- The runner on which a floating machine stands and is dragged over concrete. Two a machine, 200 a year.
- Datum: z down from the underside of the cradle's flange, y outboard from the machine's centre plane.
- Flange: stainless steel, 460 mm long, from y 120 to 162. It has three 6.6 mm holes at y 148, 205 mm apart, the middle one at mid-length.
- A strainer floor 6 mm thick slides in and out lengthwise right under the flange, between z 0.6 and 6.6. Its edge is at y 133. This part must guide and carry it, and keep it off the ground.
- Load: 50 kg with catch, so 245 N a side, and hard landings.
- Must be replaceable on its own when worn.
- Sea water, grit and sun.

Wear and landings call for a tough plastic that slides, so this is a bar of HDPE, 480 x 50 x 15 mm, routed from sheet. It stands out 10 mm past the flange at each end, so the plastic meets a kerb before the steel does. In plan its corners have 10 mm radii.

Along the inner edge a rebate 22.5 mm wide and 6.6 mm deep faces the flange. The strainer's floor runs in it with 0.6 mm of play in height and 1.5 mm at the side. The 15 mm thickness keeps that floor 8.4 mm off the ground.

Three M6 countersunk screws hold the skid, so a worn one comes off by itself. The holes line up with the flange's, 11 mm off the bar's middle and clear of the rebate. Their heads lie 1 mm below the sole, and when they start to touch the ground the skid is due for change.

The model, in CadQuery:

```python
"""Skid. z runs down from the flange's underside, as in the brief; y runs inboard from the bar's middle, which lies 137 from the machine's centre plane."""

import cadquery as cq

CRADLE_X = (-245, 215)
CRADLE_BOLT_Y = 148
SKID_T, SKID_L, SKID_W, SKID_Y, SKID_PITCH, REBATE = 15, 480, 50, 137, 205, (22.5, 6.6)
CRADLE_MID = sum(CRADLE_X) / 2
CLEAR = {6: 6.6, 8: 9}  # ISO 273 clearance holes
SKID_BOLTS = [CRADLE_MID + k * SKID_PITCH for k in (-1, 0, 1)]

SKID_SINK = (13.4, 1)  # ISO 10642 M6 heads, sunk below the sole
SKID_HOLES = [(x - CRADLE_MID, SKID_Y - CRADLE_BOLT_Y) for x in SKID_BOLTS]

rebate = cq.Workplane("XY", origin=(0, SKID_W / 2, 0)).box(SKID_L, 2 * REBATE[0], 2 * REBATE[1])

skid = (
    cq.Workplane("XY")
    .box(SKID_L, SKID_W, SKID_T, centered=(True, True, False))
    .edges("|Z")
    .fillet(10)
    .cut(rebate)
    .faces(">Z")
    .workplane(origin=(0, 0, SKID_T))
    .pushPoints(SKID_HOLES)
    .cskHole(CLEAR[6], SKID_SINK[0] + 2 * SKID_SINK[1], 90)
)

result = skid
```
